Needed 800,000 times a year, this piece closes a quadcopter's motor pod from below and is also its landing foot, which may take a whole 1 m fall of 37 g. Measured from the motor's axis and the floor: the can is 6.0 mm across with its base at 8.0 mm, the pod above is 8.1 mm across and ends at 14.0 mm, and it has three barbs at 0° and ±90°, each 1.5 mm wide and 0.5 mm proud with the top at 17.6 mm. At 180° a hollow beam 6 mm wide, open below, runs to a hinge whose housing begins 9.2 mm away, and two 0.5 mm leads must get from the can's base into it. A removable guard grips the foot between 8.0 and 12.7 mm with a sprung 7.9 mm collar and must not drop off. At 180° the collar has a recess 3.4 mm wide, which reaches 5.5 mm from the axis and leaves room for the leads' way up.

Three loops snap over the barbs, so no screw or glue is needed. Each loop is 1 mm thick and must spring out 0.45 mm over a free length of about 3.75 mm: 1.5 x 1 x 0.45 / 3.75² = 4.8 % strain. That would overstrain ABS, so the cap is moulded in polypropylene.

Inside, a 5.96 mm socket grips the can's lower end, with a seat 0.15 mm below its base. A duct 1.6 mm wide on the hinge side takes the leads up, and it splits the socket so that it can spring. A flat cover 5.9 mm wide runs on under the beam and stops 0.2 mm short of the hinge housing.

Outside, the guard's seat is 8.1 mm across, a light grip for the 7.9 mm collar. Two nibs, 0.3 mm proud just below it, keep the guard on, and they slope both ways so that it can be pulled off. The foot narrows to a peg, 2.2 mm across at its root and 2.0 mm at its rounded tip.

CAD program (CadQuery, mm):

```python
"""Foot cap. Closes the pod and the beam from below; the hinge lies toward -x."""

import math
import cadquery as cq

WALL = 0.9
RIB_DRAFT = 0.6
SEAT_BAND = 2.8  # the length of a seat that has no draft
ARM_REACH = 15.2
BEAM_W = 6.0
BEAM_BOTTOM = 12.8
POD_SEAM_Z, POD_D = 14.0, 8.1
MOTOR_D, MOTOR_L, MOTOR_TOP = 6.0, 15.0, 23.0  # 0615 coreless motor
MOTOR_PLAY = 0.15
GRIP = 0.04
LOOP_ANGLES = (0, 90, -90)
LOOP_W, LOOP_T, LOOP_TOP, LOOP_GAP = 4.0, 1.0, 18.9, 0.05
BARB_W = 1.5
BARB_Z = 17.6
BARB_PLAY = 0.15
DUCT_W, DUCT_R, DUCT_Z, DUCT_WALL = 1.6, 4.6, 7.0, 0.8
NIB_ANGLES, NIB_W, NIB_OUT = (45, -45), 1.4, 0.3
FOOT_D, FOOT_H = 2.2, 3.4
CONE = [(2.4, 3.7), (3.4, 6.9)]
COVER_START = 6.2
RING_BOTTOM = 8.0
RING_TOP = 12.7


def rib(x0, x1, y0, y1, z0, z1, draft=RIB_DRAFT):
    """A block with that outline at z0, which narrows toward z1."""
    lean = abs(z1 - z0) * math.tan(math.radians(draft))
    wires = [
        cq.Wire.makePolygon([(x0 + e, y0 + e, z), (x1 - e, y0 + e, z), (x1 - e, y1 - e, z), (x0 + e, y1 - e, z)], close=True)
        for z, e in ((z0, 0), (z1, lean))
    ]
    return cq.Workplane(obj=cq.Solid.makeLoft(wires, True))


def turned(body, angle):
    return body.rotate((0, 0, 0), (0, 0, 1), angle)


def loop_window():
    half, r = BARB_W / 2 + BARB_PLAY, POD_D / 2 + LOOP_GAP
    return rib(r - 0.05, r + 2, -half - 0.04, half + 0.04, BEAM_BOTTOM - 0.5, BARB_Z + BARB_PLAY)


def duct(grow, top, bottom):
    """The way for the leads on the pod's inner side, or what lies `grow` round it."""
    return rib(-DUCT_R - grow, 0, -DUCT_W / 2 - grow, DUCT_W / 2 + grow, top, bottom)


def cover_channel():
    return rib(COVER_START - ARM_REACH + 0.8, -POD_D / 2, WALL - BEAM_W / 2, BEAM_W / 2 - WALL, POD_SEAM_Z + 0.1, BEAM_BOTTOM + 0.8)


r, seat, bore = POD_D / 2, MOTOR_TOP - MOTOR_L - MOTOR_PLAY, (MOTOR_D - GRIP) / 2
tip = FOOT_D / 2 - 0.1
cap = (
    cq.Workplane("XZ")
    .moveTo(0, 0)
    .threePointArc((tip * math.sqrt(0.5), tip * (1 - math.sqrt(0.5))), (tip, tip))
    .polyline(
        [(FOOT_D / 2, FOOT_H), *CONE, (r - 0.08, RING_BOTTOM - 0.8), (r, RING_TOP - SEAT_BAND), (r, RING_TOP), (r + 0.02, POD_SEAM_Z), (0, POD_SEAM_Z)],
        includeCurrent=True,
    )
    .close()
    .revolve(360, (0, 0), (0, 1))
)

# the beam's cover and the duct for the leads
cover = (
    cq.Workplane(origin=(COVER_START - ARM_REACH, 0, BEAM_BOTTOM))
    .box(ARM_REACH - COVER_START, BEAM_W - 0.1, POD_SEAM_Z - BEAM_BOTTOM, centered=(False, True, False))
    .edges("|X and <Z")
    .fillet(0.9)
)
cap = cap.union(cover).union(duct(DUCT_WALL, BEAM_BOTTOM + 0.1, DUCT_Z - WALL))

# two nibs with a ramp each way, over which the guard's collar springs
z = RING_BOTTOM - 0.1
nib = (
    cq.Workplane("XZ")
    .polyline([(r - 1, z - 1.4), (r - 0.2, z - 1.3), (r + NIB_OUT, z - 0.5), (r + NIB_OUT, z - 0.35), (r - 0.12, z + 0.05), (r - 0.5, z - 0.4)])
    .close()
    .extrude(NIB_W / 2, both=True)
)
for angle in NIB_ANGLES:
    cap = cap.union(turned(nib, angle))

# three loops
top_half = LOOP_W / 2 - (LOOP_TOP - BEAM_BOTTOM) * math.tan(math.radians(RIB_DRAFT))
loop = (
    cq.Workplane("YZ", origin=(r + LOOP_GAP, 0, 0))
    .polyline([(-LOOP_W / 2, BEAM_BOTTOM), (LOOP_W / 2, BEAM_BOTTOM), (top_half, LOOP_TOP), (-top_half, LOOP_TOP)])
    .close()
    .extrude(LOOP_T)
    .edges("|X and >Z")
    .fillet(0.8)
    .intersect(rib(r + LOOP_GAP, r + LOOP_GAP + LOOP_T, -3, 3, BEAM_BOTTOM, LOOP_TOP))
    .union(rib(r - 0.7, r + 0.3, -LOOP_W / 2 + 0.03, LOOP_W / 2 - 0.03, BEAM_BOTTOM, POD_SEAM_Z, 0))
)
for angle in LOOP_ANGLES:
    cap = cap.union(turned(loop, angle))
for angle in LOOP_ANGLES:
    cap = cap.cut(turned(loop_window(), angle))

# the motor's socket, which the duct splits so that it springs on the can's lower end, and the room under it
floor = FOOT_H + WALL
socket = (
    cq.Workplane("XZ")
    .polyline([(0, floor), (CONE[0][0] - 0.6, floor), (CONE[1][0] - 0.7, seat), (bore, seat), (bore, seat + 1.5), (bore + 0.2, seat + 2), (bore + 0.27, POD_SEAM_Z), (0, POD_SEAM_Z)])
    .close()
    .revolve(360, (0, 0), (0, 1))
)
result = cap.cut(socket).cut(duct(0, POD_SEAM_Z + 0.1, DUCT_Z)).cut(cover_channel())
```
